- Closes the top of a welded upright and carries one bearing bracket of a tilting welding table.
- Datum: the upright's centre; +y points to the table.
- Upright: steel box 280 mm (x) by 200 mm (y), 5 mm wall, 8 mm corner radius.
- Bracket: four M12 screws that reach 15 mm into this part, at (±80, 79) and (±80, −17). Its sole covers y = −35 to 98 and stands on a shim, 1.5 mm thick as drawn, which is picked at assembly.
- The opposite upright stands 590 mm away, and its bracket must line up with this one.
- Cables of 9 and 13 mm come up inside the upright through a rubber bush for a 36 mm hole, whose rim is 40 mm across.
- Load: 1,029 N·m about the tilt axis, which runs along y, 120 mm above the top; plus half of 2.8 kN.
- 400 a year.

The bracket's screws need thread, and the box's wall is only 5 mm. So the cap is 15.88 mm S235 plate, which holds the full 15 mm of each M12, one and a quarter diameters.

The tilt torque pulls on one pair of screws with 1,029 / 0.16 = 6.4 kN, or 3.2 kN a screw. Each stands 55 mm inside the side wall. Counted over 100 mm of plate that is about 42 MPa.

The outline matches the upright's, 280 × 200 mm with 8 mm corners, so the weld runs round a flush joint. Plasma cutting suits this thickness, and tumbling takes off the burr.

Welding moves the uprights. The threads are therefore drilled and tapped afterwards, with one jig across both caps of a frame, so the brackets start in line as seen from above. The jig can't bring the two caps to one height; the shims do that.

The 36 mm cable hole sits at y = −63. Its bush then clears the bracket's sole by 8 mm.

The part in FreeCAD (millimetres):

```python
"""Upright cap."""

import FreeCAD as App
import Part
from FreeCAD import Vector

UPRIGHT = (280, 200)
UPRIGHT_R = 8
UPRIGHT_Y = 295
CAP_T = 15.88
UPRIGHT_PORT = (358, 36)
BRACKET_BOLTS = [(x, y) for x in (-80, 80) for y in (-216, -312)]
CAP_BOLTS, CAP_PORT = [(x, y + UPRIGHT_Y) for x, y in BRACKET_BOLTS], (0, UPRIGHT_Y - UPRIGHT_PORT[0])


def hollow(shape, d, z0, z1, points=((0, 0),)):
    holes = [Part.makeCylinder(d / 2, z1 - z0, Vector(x, y, z0)) for x, y in points]
    return shape.cut(holes)


def upright_cap_blank():
    width, height = UPRIGHT
    blank = Part.makeBox(width, height, CAP_T, Vector(-width / 2, -height / 2, 0))
    corners = [
        e for e in blank.Edges
        if abs(e.Vertexes[0].X - e.Vertexes[1].X) < 1e-6
        and abs(e.Vertexes[0].Y - e.Vertexes[1].Y) < 1e-6
    ]
    blank = blank.makeFillet(UPRIGHT_R, corners)
    return hollow(blank, UPRIGHT_PORT[1], 0, CAP_T, points=[CAP_PORT])


cap = upright_cap_blank()
cap = hollow(cap, 12, 0, CAP_T, points=CAP_BOLTS)

result = cap
Part.show(result)
```
